We need an end stop for the rails of a rolling saw table, one at each end of two rails.

Each rail is a steel angle, 30 x 30 x 3 mm, with one leg flat at the bottom and the other upright at the outer edge. Heights count from the rail's underside. The table's end walls pass over the rail with their lower edge at 37 mm, and must be caught squarely. Only 5 mm is free between the rail's end and the frame beam beyond it.

An operator may push the table into the stops with 200 N. With side play, all of it can land on one stop. Water and grit run over the rails all day. Make 4,000 a year.

A flat tab across the end of the angle is enough. It is laser cut from 3 mm S235, tumbled to take off the burr, welded on and zinc plated together with the rail.

It is 30 mm wide, like the rail, and 45 mm high, so it catches the table's wall over 8 mm. With 3 mm of thickness, 2 mm stays free to the frame beam.

The worst push is 200 N at the top edge, 42 mm above the flat leg. That gives 8.4 N m on a section modulus of 45 mm³, or 187 MPa, even without the help of the upright leg. The steel yields at 235 MPa. By the same working, a 2 mm tab would see 420 MPa.

The upper corners have a 2 mm radius, and there is a 5 mm hole 14 mm below the top edge.

The model, in OpenSCAD:

```openscad
// Rail stop.

$fn = 96;

RAIL = 30;
RAIL_T = 3;
RAIL_STOP_H = 45;

corner_r = 2;
hole_d = 5;
eps = 0.01;

module stop_profile() {
    hull() {
        translate([-RAIL / 2, 0])
            square([RAIL, RAIL_STOP_H - corner_r]);
        for (side = [-1, 1])
            translate([side * (RAIL / 2 - corner_r), RAIL_STOP_H - corner_r])
                circle(r = corner_r);
    }
}

difference() {
    linear_extrude(height = RAIL_T)
        stop_profile();
    translate([0, RAIL_STOP_H - 14, -eps])
        cylinder(d = hole_d, h = RAIL_T + 2 * eps);
}
```
